Each upper front corner of the vehicle's locker body has a small housing with a fisheye camera that watches the road alongside. The camera needs a clear cover.

The housing's outer face is flat and looks 16° downward. Take the middle of its lower edge as the origin, with distances up the face. The face is 62 mm wide at the bottom and 150 mm at 86 mm up. Its side edges are rounded, from 8 mm radius at the bottom to 22 mm at the top. The camera is 22 mm in diameter, 60 mm up on the middle line, with its front level with the face.

The cover keeps rain out of the camera's hole and must not cut into the wide view. It should make the face look like one pane. Weather from -20 to 45 °C; no mechanical load. We need 100 a year.

A fisheye sees almost along the face, so a frame or a small round cover would enter the picture. One flat pane over nearly the whole face keeps its edges far from the lens: 52 mm below and 24 mm above.

The pane repeats the face's flare. It is 46 mm wide at the bottom, 108 mm at the top and 76 mm high, with 3 mm corners. It starts 8 mm above the lower edge and stops about 2 mm short of the top, so it stays on the flat part to within 2 mm a side.

Acrylic is clear, stands sunlight and leaves the laser with a clean edge. At 2 mm it is stiff enough for a pane with no load, and it holds the camera's view close to the surface.

It has no holes. Adhesive round the camera seals it to the housing.

CAD program (CadQuery, mm):

```python
"""Pod window: the clear pane over the camera.
The origin is on the camera's axis, 60 mm up from the lower edge of the housing's face, and in the middle of the pane's thickness; y points up the face."""

import cadquery as cq

POD_WINDOW_T = 2
points = [(23, -52), (54, 24), (-54, 24), (-23, -52)]

result = (
    cq.Workplane("XY")
    .polyline(points)
    .close()
    .extrude(POD_WINDOW_T / 2, both=True)
    .edges("|Z")
    .fillet(3)
)
```
